To turn its head, a robot's servo rolls a pinion round this fixed gear, which also keeps the head from being lifted off. The pinion has 16 involute teeth of module 1.5, with its axis 30 mm away. From the shoulder of the neck's yoke, z up: the pinion's teeth reach from 1 to 21.5 mm. A key 24 mm across with flats 21 mm apart rises to 13 mm, and has pilot holes for 2.2 x 6.5 mm screws 9.75 mm to either side of the axis, midway between the flats. A ball bearing whose inner ring is 25 to 28.8 mm across ends level with the shoulder and must stay free. Cables need a 15 mm way through the middle. The pinion brings 0.93 N m in normal use and 2.42 N m at stall, and the head may be pulled up with 100 N. Forty are needed each year.

The 30 mm centre distance and the pinion's 16 teeth call for 24 teeth here. That gives a pitch diameter of 36 mm, which leaves about 4 mm of wall between the key and the tooth roots.

I print it in nylon powder with teeth 16 mm wide. At stall the tooth force is 2.42 / 0.012 = 202 N. On the tip of one tooth alone that makes 45 MPa, and PA12 breaks near 48. About 1.5 teeth mesh on average, so two should share the load at the tip and halve it, but printed teeth may not share evenly. In normal use the same sum gives 17 MPa. Stall is the weak point, and needs a test.

The flats take the torque, so the two screws only hold the gear down. They clamp a 2 mm land on the key's top, with their heads in a recess. A low collar, 28.4 mm across, faces only the bearing's inner ring and stands 0.5 mm clear. It touches only when someone lifts the head.

CAD program (CadQuery, mm):

```python
"""Neck gear. Its axis stands at x = 0, y = 10, and the yoke's shoulder lies at z = 1692."""

import math
import cadquery as cq

BACKLASH = 0.25
PUSH = 0.2
SMALL = (2.2, 6.5)
NECK_Y = 10
NECK_MODULE = 1.5
NECK_TEETH = (24, 16)
NECK_GEAR_W = 16
NECK_KEY_H = 13
DECK_Z = 1692
NECK_END_ROOM = 0.5  # between the bearing's inner ring and the gear's collar; the head's weight keeps the bearing down


def level(z):
    """The workplane square to the neck's axis at height z."""
    return cq.Workplane("XY", origin=(0, NECK_Y, z))


def polar(r, angle):
    return r * math.cos(math.radians(angle)), r * math.sin(math.radians(angle))


def gear_outline(plane, module, teeth):
    """Involute teeth of 20 degrees, one of them on the x axis."""
    pitch, angle = module * teeth / 2, math.radians(20)
    base, root, tip = pitch * math.cos(angle), pitch - 1.25 * module, pitch + module

    def roll(r):
        a = math.acos(min(base / r, 1))
        return math.tan(a) - a

    def half(r):
        return math.degrees((module * math.pi / 2 - BACKLASH) / (2 * pitch) + roll(pitch) - roll(r))

    radii = [root + (tip - root) * f for f in (0, 0.3, 0.55, 0.8, 1)]
    flanks = [
        [polar(r, 360 * k / teeth + side * half(r)) for r in radii[::-side]]
        for k in range(teeth)
        for side in (-1, 1)
    ]
    outline = plane.moveTo(*flanks[0][0]).spline(flanks[0][1:], includeCurrent=True)
    for flank in flanks[1:]:
        outline = outline.lineTo(*flank[0]).spline(flank[1:], includeCurrent=True)
    return outline.close()


def neck_key(play):
    """The two flats by which the yoke holds the neck gear."""
    key = cq.Sketch().circle(12 + play).rect(21 + 2 * play, 30, mode="i")
    return level(DECK_Z).placeSketch(key).extrude(NECK_KEY_H)


top = DECK_Z + 1 + NECK_GEAR_W
screw_d, screw_length = SMALL
screw_seat = DECK_Z + NECK_KEY_H + 2

# Clearance holes
screw_holes = (
    level(screw_seat - screw_length)
    .pushPoints([(0, -9.75), (0, 9.75)])
    .circle(screw_d / 2 + 0.2)
    .extrude(screw_length + 1)
)

# screwed to the yoke, it also keeps the head on
gear = (
    gear_outline(level(DECK_Z + 1), NECK_MODULE, NECK_TEETH[0])
    .extrude(NECK_GEAR_W)
    .union(level(DECK_Z + NECK_END_ROOM).circle(28.4 / 2).extrude(1 - NECK_END_ROOM))
    .cut(neck_key(PUSH / 2))
    .cut(level(DECK_Z).circle(15 / 2).extrude(top - DECK_Z))
    .cut(level(top - 2).circle(25.5 / 2).extrude(2))
    .cut(screw_holes)
)

result = gear
```
